The robot's encoders keep their turn counts from a lithium cell on a small circuit board, 90 × 70 mm. The fitter should reach it from outside by taking off one cover, with the board hanging on the cover's back. Please design that cover.

It closes an opening of 94 × 74 mm in a 5 mm steel connector plate. From the opening's centre, the plate has M4 threads at (±30, ±43). The board's four M3 standoffs stand at (±40, ±30), and have studs 6 mm long. Neighbours leave 54 mm to the left, 64 to the right and 54 up and down. The hall is dusty, but the room behind isn't sealed. 300 a year; there is no load beyond handling.

The cover is a flat plate of 104 × 98 mm, inside the room on all sides. It overlaps the opening by 5 mm left and right, and by 12 mm above and below, where the four M4 screws need the width: their centres lie 6 mm outside the opening and 6 mm inside the cover's edge.

The standoffs screw straight into the plate, so there are no loose nuts behind a board that is changed on site. That sets the thickness: 4 mm gives an M3 thread eight turns. As bought, the 6 mm studs would stand 2 mm out of the cover's front and scratch the hand, so they must be cut to 4 mm and deburred before they are screwed in.

S235, laser cut, then drilled and tapped, needs no tool and matches the plate around it. The 6 mm corners and tumbled edges are kind to the hand. It is painted, with the threads masked.

The part in CadQuery (millimetres):

```python
"""Battery hatch."""

import cadquery as cq

CLEAR = {3: 3.4, 4: 4.5, 5: 5.5, 6: 6.6, 8: 9, 10: 11, 12: 13.5, 16: 17.5, 20: 22}


def grid(xs, ys):
    return [(x, y) for x in xs for y in ys]


def both(size):
    return -size, size


HATCH, HATCH_SCREWS = (104, 98, 4), grid(both(30), both(43))  # it carries the battery board, and comes off alone
BATTERY_POSTS = grid(both(40), both(30))

result = (
    cq.Workplane("XY")
    .box(*HATCH, centered=(True, True, False))
    .edges("|Z")
    .fillet(6)
    .faces(">Z")
    .workplane(origin=(0, 0, 0))
    .pushPoints(HATCH_SCREWS)
    .hole(CLEAR[4])
    .pushPoints(BATTERY_POSTS)
    .hole(3)
)
```
